This is the side float of a small towed trimaran, used on either side, 600 a year. Take the centre of its deck seat as datum, with x forward.

An aluminium frame bolts to the seat with four 1/4-20 screws at x ±127, y ±51. An antenna mast, 21.3 mm across, stands on the same level at x = -180, 51 mm outboard. At x = -413, 68 mm below the seat, a 20 mm polyethylene rod crosses the hull to carry a fin. It needs a watertight joint at both sides and brings 13 N m of side bending. A bought M10 x 25 plug, solid and with a flat seal under its head, closes the vent to the inside.

At rest the float should lift 3 kg with about 50 mm of hull in the water. Crews drag it over gravel and haul the boat by its bow. Keep it under 1,350 mm long. Moulds here open straight, without side pins or inserts, and the budget for them is small.

One symmetrical shape serves both sides, so 600 floats a year come from one mould. I rotationally mould it in polyethylene, 3.2 mm thick: it is tough on gravel and welds to the fin's rod.

The float is 1,117 mm long and 138 mm wide. With 47 mm immersed, its section amidships is about 5,200 mm², and I estimate 3.5 to 4 litres over the length.

Only the seat needs full height. A pad, flat from x = -205 to 211, takes the frame and the mast, and the deck is lower beyond it. The keel rises toward the bow.

All the mould's pins lie along its pull. They form four blind pockets for heat-set inserts, and a collar at x = 16 that is drilled and tapped M10 for the vent, which gives about 21 mm of thread where the bare wall would give 3. The 20 mm cross hole can't be moulded, so a jig guides the drill through both walls in line. The rod then shares the fin's moment between them.

The part in CadQuery (millimetres):

```python
"""Outrigger. x and y run from the centre of the deck seat; z = 0 lies 150 below the seat, and z points up."""

import math
import cadquery as cq

WALL = 3.2
EDGE = 9  # reach of the rounding along a hull's edges
END_R = 7  # round the transoms and the tips of the bows
DRAFT = 1.5
DECK = 150  # the three hulls carry the crossbar at this height
STERN = -472
FLOAT_BOW = 645
FLOAT_LINES = [(STERN, 62, 0.78, 32, 87, 0.92), (-340, 65, 0.78, 26, 90, 0.92), (-200, 68, 0.78, 22, 91, 0.91), (0, 69, 0.74, 20, 93, 0.90), (240, 68, 0.56, 25, 99, 0.87),
               (400, 62, 0.40, 38, 108, 0.82), (500, 55, 0.32, 50, 114, 0.77), (580, 43, 0.28, 68, 118, 0.72), (620, 29, 0.32, 86, 121, 0.72), (FLOAT_BOW, 0, 0.4, 104, 122, 0.8)]
FLOAT_SHEER = (118, 0.03)
FLARE_DEPTH = 12
PAD_AFT, PAD_FORE = (-245, -205), (211, 247)  # the two slopes of an outrigger's pad
SCREW_X = 127
FLOAT_SCREW_Y = 51
POCKET_D = 9.6
POCKET_L = 18
VENT_X = 16
VENT_D = 10
VENT_CORE = 8.7
FIN_X, FIN_Z = -413, 82
POST_D, POST_L = 20, 134  # a rod welded through both walls carries the fin, as the shop's moulds have no side pins


def faired(rows, x):
    """The values at x on smooth curves that pass through the rows and never overshoot them."""
    k = min(max(sum(r[0] <= x for r in rows) - 1, 0), len(rows) - 2)
    run = rows[k + 1][0] - rows[k][0]
    t, values = (x - rows[k][0]) / run, []
    for i in range(1, len(rows[0])):
        rates = [(b[i] - a[i]) / (b[0] - a[0]) for a, b in zip(rows, rows[1:])]
        slopes = [rates[0], *(2 * p * q / (p + q) if p * q > 0 else 0 for p, q in zip(rates, rates[1:])), rates[-1]]
        values.append((1 - t) ** 2 * ((1 + 2 * t) * rows[k][i] + t * run * slopes[k]) + t * t * ((3 - 2 * t) * rows[k + 1][i] + (t - 1) * run * slopes[k + 1]))
    return values


def ramp(x, span):
    """Rises smoothly from 0 to 1 over the span."""
    t = min(max((x - span[0]) / (span[1] - span[0]), 0), 1)
    return t * t * (3 - 2 * t)


def closing(distance):
    """How far the rounding of an end has drawn in at that distance from it."""
    return END_R - math.sqrt(END_R ** 2 - max(END_R - distance, 0) ** 2)


def lines_at(lines, x):
    """Half-breadth, chine and keel. Fairing the square of the breadth gives the bow its round tip."""
    square, share, keel, *more = faired([(r[0], r[1] ** 2, *r[2:]) for r in lines], x)
    half = math.sqrt(square)
    return half - closing(x - STERN), half * share - closing(x - STERN), keel + closing(x - STERN) + closing(lines[-1][0] - x), *more


def float_corners(x):
    """Port corners of the float's section at x, from the chine up, with its flare and its raised pad: y, z, and the reach of the rounding before and after."""
    half, chine, keel, knuckle, flare = lines_at(FLOAT_LINES, x)
    sheer = FLOAT_SHEER[0] + FLOAT_SHEER[1] * x
    pad = ramp(x, PAD_AFT) - ramp(x, PAD_FORE)
    deck = sheer + (DECK - sheer) * pad - closing(x - STERN) - closing(FLOAT_BOW - x)
    edge = half * (1 - math.tan(math.radians(DRAFT)) * (deck - knuckle) / FLOAT_LINES[0][1])
    reach, slope = EDGE - closing(x - STERN), 4 * pad * (1 - pad)
    tuck = FLARE_DEPTH * math.tanh((knuckle - keel) / (2 * FLARE_DEPTH))
    return [(chine, keel, reach, reach), (half * flare, knuckle - tuck, 4, 4), (half, knuckle, 4, 4), (edge, deck, reach * (1 + slope), reach * (1 + slope / 2))]


def section_points(corners, x):
    """Round a section: the start, middle and end of each rounding, and the middle of the straight that follows."""
    port = corners(x)
    ring = port + [(-y, z, after, before) for y, z, before, after in port[::-1] if y]
    spots, bends = [cq.Vector(x, y, z) for y, z, *_ in ring], []
    for k, spot in enumerate(spots):
        legs = spots[k - 1] - spot, spots[(k + 1) % len(spots)] - spot
        a, b = (spot + leg * (0.4 * math.tanh(reach / (0.4 * leg.Length))) for leg, reach in zip(legs, ring[k][2:]))
        bends.append((a, (a + b + spot * 2) * 0.25, b))
    return [p for bend, following in zip(bends, bends[1:] + bends[:1]) for p in (*bend, (bend[2] + following[0]) * 0.5)]


def section(corners, x, wall, is_end):
    """The section at x as a wire, or that of the room inside a wall of even thickness."""
    points = section_points(corners, x)
    if wall:
        ahead, ring = section_points(corners, x + 0.002), points + points[:1]
        ways = [ring[j + (j % 4 > 0)] - points[j - (j % 4 != 2)] for j in range(len(points))]
        points = [p - way.cross(q - p).normalized() * wall for p, q, way in zip(points, ahead, ways)]
        if is_end:
            points = [cq.Vector(x + math.copysign(wall, -x), p.y, p.z) for p in points]
    ring = points + points[:1]
    return cq.Wire.assembleEdges([cq.Edge.makeSpline(ring[j:j + 3], parameters=[0, 1, 2]) for j in range(0, len(points), 2)])


def skin(corners, bow, breaks, wall):
    """A hull lofted in lengths that meet at the breaks, with its ends rounded and closed."""
    rounding = [END_R * (1 - math.cos(math.radians(a))) for a in range(20, 91, 10)]
    marks = [STERN + END_R, *breaks, bow - 60]
    lengths = [[STERN + d for d in rounding], *([a + (b - a) * k / 8 for k in range(9)] for a, b in zip(marks, marks[1:])),
               [bow - (math.sqrt(60) + (math.sqrt(END_R) - math.sqrt(60)) * k / 8) ** 2 for k in range(9)], [bow - d for d in rounding[::-1]]]
    ends = lengths[0][0], lengths[-1][-1]
    faces = []
    for stations in lengths:
        wires = [section(corners, x, wall, x in ends) for x in stations]
        faces += [f for f in cq.Solid.makeLoft(wires).Faces() if f.geomType() != "PLANE"]
        faces += [cq.Face.makeFromWires(w) for w, x in zip(wires, stations) if x in ends]
    return cq.Solid.makeSolid(cq.Shell.makeShell(faces))


def blind_pocket(d, wall):
    """The pin that moulds a blind pocket, or the pin with its coat of plastic; it hangs from z = 0."""
    pocket = cq.Workplane("XY", origin=(0, 0, 1)).circle(d / 2 + wall).extrude(-(POCKET_L + wall + 1))
    if wall:
        pocket = pocket.faces("<Z").edges().fillet(wall)
    return pocket


def float_form(wall):
    """The float as its mould gives it, or with a wall the room inside it. One mould serves both sides, and all its pins lie along the pull."""
    pocket, collar = blind_pocket(POCKET_D, wall), blind_pocket(VENT_CORE, wall)
    form = cq.Workplane(obj=skin(float_corners, FLOAT_BOW, (*PAD_AFT, *PAD_FORE, 450), wall))
    for x in (-SCREW_X, SCREW_X):
        for y in (-FLOAT_SCREW_Y, FLOAT_SCREW_Y):
            form = form.cut(pocket.translate((x, y, DECK)))
    return form.cut(collar.translate((VENT_X, 0, DECK)))


outside, inside = float_form(0), float_form(WALL)
vent = cq.Workplane("XY", origin=(VENT_X, 0, DECK)).circle(VENT_D / 2).extrude(-(POCKET_L + 2 * WALL))
post = cq.Workplane("XZ", origin=(FIN_X, 0, FIN_Z)).circle(POST_D / 2).extrude(POST_L / 2, both=True)
hull = outside.cut(inside).cut(vent).cut(post)

result = hull
```
